Between a spray drone's legs, one platform carries the battery and a long spray tube. Design the platform.

Datum: the aircraft's centre at the platform's underside; x right, y forward.
- Rests on four leg brackets: M3 screws at x ±117.3, y ±35 and ±55.
- Battery: 132 × 164 × 68 mm, 3.3 kg, centred at y −18, on top. Two 20 mm straps go round it and the platform, at y −58 and 22. Two end stops: M3 screws at x ±18, y 69.5 and −105.5.
- Spray tube: 12 mm, on the centre line, 13 mm below at y 0 and rising forward at 5°. It passes through the platform's level.
- Tube saddles: front one on top, M3 at x ±11.5, y 157; rear one underneath, M3 at x ±11.5, y −162.
- The saddles pull up with 92 N in front and down with 114 N behind.
- Wet, outdoors. 40 a year.

Everything fastens to one level, so a flat sheet is enough: 6061, 3 mm thick, laser-cut and anodised. At 40 a year that needs no tool.

The main field is 264 × 200 mm, to reach the brackets and hold the battery. The saddles and the rear stop lie further out, so two tapered tongues reach them, to y 165 in front and −172 behind. The rear one works hardest: 114 N × 62 mm at its root, 80 mm wide, gives 59 MPa. That leaves room for the bending across to the brackets.

The rising tube would hit the sheet from about y 80 on. A slot 13.4 mm wide starts at y 68 and runs out through the front tongue, which leaves two prongs for the front saddle to bridge.

The straps pass four slots of 25 × 4 mm at the battery's sides. Their lower edges are rounded to 1 mm on the mill, since the webbing turns there under tension.

The part in CadQuery (millimetres):

```python
"""Tray."""

import math
import cadquery as cq

BODY_Z = 458  # height above the ground at which the legs' axes stand STRUT_X out
SPLAY, STRUT_X, STRUT_Y = 21.5, 55.5, 45
TRAY_Z, TRAY_T, TRAY_W, TRAY_L = 230, 3, 264, 200  # 100 MPa under the saddles' pulls
TONGUE_FRONT, TONGUE_REAR, TONGUE_ROOT, TONGUE_TIP = 165, 172, 50, 21
LANCE_SLOT_W, LANCE_SLOT_Y = 13.4, 68
SHELF_SCREWS = [(-28, -10), (-28, 10)]
PACK_W = 132
PACK_L = 164
PACK_Y = -18
STRAP_T = 1.5
STRAP_X = (PACK_W + STRAP_T) / 2
STRAP_YS = (PACK_Y - 40, PACK_Y + 40)
STRAP_SLOT, STRAP_SLOTS, STRAP_EDGE = (25, 4), [(side * STRAP_X, y) for side in (-1, 1) for y in STRAP_YS], 1  # rounded where the straps turn under the tray
PACK_STOP, PACK_STOP_SCREW_X, PACK_PLAY = (50, 10, 14), 18, 0.5  # a block at each end takes the pack's weight fore and aft
FRONT_SCREWS, REAR_SCREWS = [[(-11.5, y), (11.5, y)] for y in (157, -162)]
M3_CLEAR = 3.4


def tan(angle):
    return math.tan(math.radians(angle))


def strut_x(z):
    """How far out a strut's axis is at that height."""
    return STRUT_X + (BODY_Z - z) * tan(SPLAY)


SIDES = (1, -1)
CORNERS = [(side, y) for side in SIDES for y in (STRUT_Y, -STRUT_Y)]
PACK_STOP_YS = [PACK_Y + side * ((PACK_L + PACK_STOP[1]) / 2 + PACK_PLAY) for side in SIDES]

shelf_holes = [(side * (strut_x(TRAY_Z) + a), y + b) for side, y in CORNERS for a, b in SHELF_SCREWS]
stop_holes = [(side * PACK_STOP_SCREW_X, stop_y) for stop_y in PACK_STOP_YS for side in SIDES]

x, y = TRAY_W / 2, TRAY_L / 2
right = [(TONGUE_TIP, -TONGUE_REAR), (TONGUE_ROOT - 10, -y), (x, -y), (x, y), (TONGUE_ROOT, y), (TONGUE_TIP, TONGUE_FRONT)]
tray = (
    cq.Workplane("XY")
    .polyline(right + [(-a, b) for a, b in reversed(right)])
    .close()
    .extrude(TRAY_T)
    .edges("|Z")
    .fillet(5)
    .faces(">Z")
    .workplane(origin=(0, 0, 0))
    .pushPoints([(0, TONGUE_FRONT)])
    .slot2D(2 * (TONGUE_FRONT - LANCE_SLOT_Y), LANCE_SLOT_W, 90)
    .cutThruAll()
    .pushPoints(shelf_holes + FRONT_SCREWS + REAR_SCREWS + stop_holes)
    .circle(M3_CLEAR / 2)
    .cutThruAll()
    .pushPoints(STRAP_SLOTS)
    .slot2D(*STRAP_SLOT, 90)
    .cutThruAll()
)
# the strap slots' lower edges
tray = (
    tray.faces("<Z")
    .edges()
    .filter(lambda e: abs(abs(e.Center().x) - STRAP_X) < STRAP_SLOT[1])
    .fillet(STRAP_EDGE)
)

result = tray
```
